- Job: a renewable running seal between a pump's impeller and its iron housing, so that little water leaks back to the inlet.
- Housing: bore 96.0 mm, 13 mm deep to a shoulder whose own bore is 91 mm. Its mouth has a 0.5 x 1 mm lead-in.
- Impeller: a bronze skirt of 88.0 mm diameter enters from the open end and turns at 1,750 rpm.
- Play, run-out and shaft bending can push the skirt up to 0.17 mm off centre. It should not touch.
- Clean water up to 110 °C; about 1 bar across the ring.
- It must stay put without extra parts, yet come out when worn.
- 6,000 a year, two in each pump.

The skirt can wander 0.17 mm. A fitted bore of 88.35 mm, or 0.175 mm a side, would be enough only when cold. From 20 to 110 °C the bronze skirt grows by 0.14 mm, but the iron holds the ring back, and its bore grows by only about 0.08 mm. That would leave 0.145 mm a side, and the skirt could touch. So I drew the ring for a bore of 88.45 mm fitted: 0.225 mm a side cold and 0.195 mm hot. It leaks a little more.

A press fit holds the ring without screws. I make the outside 96.075 mm for the 96.0 mm bore. The ring closes by about that 0.075 mm as it goes in, so I drew its bore at 88.525 mm. The squeeze is 0.075 / 96, or 0.08%, which is about 80 MPa in bronze. At 110 °C the bronze has outgrown the iron by another 0.06 mm, which makes it 0.135 / 96, or about 140 MPa: just under the 150 MPa or so at which cast CuSn12 tube yields.

CuSn12 stands hot water and survives a brief touch of the skirt better than iron would. The ring is turned and bored from cast tube in one chucking, so that inside and outside are concentric; that matters more here than either diameter alone.

It fills the 13 mm seat. A 0.4 x 1 mm taper outside leads it into the housing, and a 0.7 mm chamfer inside, at the other end, leads the skirt in.

The model, in build123d:

```python
"""Wear ring."""

from build123d import *

SKIRT_D = 88
WEAR_RING_D, WEAR_RING_LENGTH, WEAR_RING_PLAY, WEAR_RING_TIGHT = 96, 13, 0.45, 0.075
WEAR_RING_BORE = SKIRT_D + WEAR_RING_PLAY + WEAR_RING_TIGHT  # it closes as the ring is pressed in


def outline(corners, plane=Plane.XZ):
    """A face through corners (u, v) or (u, v, radius). On the default plane they are (r, z), to be revolved about Z."""
    with BuildSketch() as sketch:
        with BuildLine():
            Polyline(*[corner[:2] for corner in corners], close=True)
        make_face()
        for u, v, radius in [corner for corner in corners if len(corner) == 3]:
            fillet(sketch.vertices().sort_by_distance((u, v, 0))[0], radius)
    face = sketch.face()
    return plane * (face if face.normal_at().Z > 0 else -face)


inner, outer = WEAR_RING_BORE / 2, (WEAR_RING_D + WEAR_RING_TIGHT) / 2
with BuildPart() as ring:
    revolve(outline([(inner, 0), (outer - 0.4, 0), (outer, 1), (outer, WEAR_RING_LENGTH), (inner + 0.7, WEAR_RING_LENGTH),
                     (inner, WEAR_RING_LENGTH - 0.7)]), Axis.Z)

result = ring.part
```
